The bowl of a spin rinse dryer empties through this part, which passes up to 8 l/min of deionised water and up to 200 l/min of nitrogen at 80 °C, with almost no pressure. Measured from the inner face of the bowl's back, an 8 mm plate of 316L, it runs rearward through a 38.3 mm hole centred 169.5 mm below the bowl's axis, out of a trough whose floor lies 187 mm below that axis, and it enters a soft hose of 37.8 mm bore that starts 18 mm behind the datum and is held by a 12 mm wide clamp. The bowl shakes on rubber mounts while the drain nipple, 95 mm behind the datum, stands still, so at least 45 mm of hose must stay free between them; 300 are needed a year.

The tube has to empty the trough and hold a hose that flexes. I saw it from 38.1 × 1.6 mm hygienic tube in 316L, which welds to the bowl's back and suits a surface open to the chamber. Its 34.9 mm bore reaches 169.5 + 17.45 = 186.95 mm below the axis, level with the trough's floor to 0.05 mm, so no sill holds water back. Gas at 200 l/min moves through the 957 mm² bore at 3.5 m/s.

It is 45 mm long and starts flush with the back's inner face. That leaves 10 mm bare behind the plate for the weld, then 27 mm inside the hose, enough for the 12 mm clamp with tube on both sides of it. The free hose is 95 − 45 = 50 mm. The end is plain: the hose is 0.3 mm tight and clamped, and there is hardly any pressure to push it off.

The model, in OpenSCAD:

```openscad
// Drain tube.

$fn = 96;

OUTLET_D = 38.1;
OUTLET_WALL = 1.6;

d = OUTLET_D;
bore = OUTLET_D - 2 * OUTLET_WALL;
length = 45;
eps = 0.01;

difference() {
    cylinder(d = d, h = length);
    translate([0, 0, -eps])
        cylinder(d = bore, h = length + 2 * eps);
}
```
